A plastic hopper holding 60 kg of litter, about 72 kg in all, rides out of a sweeper on two drawer runners. Design the carrier that joins the runners and holds the hopper, which must lift straight off for rinsing. 100 a year.

Measure back from the hopper's front face and down from its ledges. Below the ledges the hopper is 456 mm wide; above them it widens to 512. It is 460 mm long.

The runners' inner faces are 482 mm apart. Each has M6 threads 24 mm down, at 58, 83, 363 and 388 mm back. A fixed bulkhead stands 8 mm ahead of the hopper, and a seal between them begins 33 mm above the ledges. Two mild-steel straps per side hang from the carrier, at 155 and 305 mm back, and hold bearers under the floor. Two mild-steel stops, 3 mm thick and 45 high, are butt welded to the carrier's rear ends, 408 mm back, and turn in 6 mm behind the hopper. Dirty water drips here.

The hopper brings its own ledges, so the carrier only needs edges for them to sit on. A U of 3 mm S235, 45 mm high, does this: two sides along the runners and one front wall joining them. It is laser cut with its screw holes, bent twice and coated after welding.

The sides lie flat on the runners, 482 mm over the outside. That leaves 10 mm to the hopper on each side, room for low screw heads. The front wall fits in the 8 mm gap with 5 mm to spare, and stays below the seal.

If one side carries half the weight, 350 N spread over the 280 mm between its outer pairs of screws, it bends by 12 N·m. On 3 × 45²/6 = 1,013 mm³ that is 12 MPa. Each side ends 20 mm past its last hole, 408 mm back, where its stop is butt welded on. Between the stops the back stays open. Without them, a pull on the hopper at the end of the runners' travel could slide it off the carrier.

The model, in OpenSCAD:

```openscad
/* Cradle. Joins the two runners; the hopper's ledges lie on its edges.
x runs back from the sweeper's nose and z up from the ground: the hopper's front face is at x = 1192, its ledges at z = 300. */

$fn = 96;
eps = 0.1;

CLEAR_M6 = 6.6;  // clearance hole
BEND_R = 4;  // inside bend radius
TUBE = 40;
RAIL_Y = 285;
RAIL_IN = RAIL_Y - TUBE / 2;
SHEET = 3;
LUG_T = 5;
HOPPER_FRONT = 1192;
HOPPER_LEDGE = 300;
RUNNER_X = 1415;
RUNNER_Z = 276;
RUNNER_W = 19;
RUNNER_SCREWS = [-165, -140, 140, 165];
CRADLE_Y = RAIL_IN - LUG_T - RUNNER_W;
CRADLE_H = 45;
CRADLE_END = RUNNER_X + RUNNER_SCREWS[3] + 20;

// A rectangle symmetric about y = 0, with its two front corners rounded.
module outline(front, end, half_width, radius) {
    hull() {
        for (side = [-1, 1])
            translate([front + radius, side * (half_width - radius)])
                circle(r = radius);
        translate([end - 1, -half_width])
            square([1, 2 * half_width]);
    }
}

// The section of the bent sheet, open to the back.
module bent() {
    difference() {
        outline(HOPPER_FRONT - SHEET, CRADLE_END, CRADLE_Y, BEND_R + SHEET);
        outline(HOPPER_FRONT, CRADLE_END + eps, CRADLE_Y - SHEET, BEND_R);
    }
}

module cradle() {
    difference() {
        translate([0, 0, HOPPER_LEDGE - CRADLE_H])
            linear_extrude(height = CRADLE_H)
                bent();

        // Runner screws, through both sides
        for (u = RUNNER_SCREWS)
            translate([RUNNER_X + u, 0, RUNNER_Z])
                rotate([90, 0, 0])
                    cylinder(d = CLEAR_M6, h = 2 * (CRADLE_Y + eps), center = true);
    }
}

cradle();
```
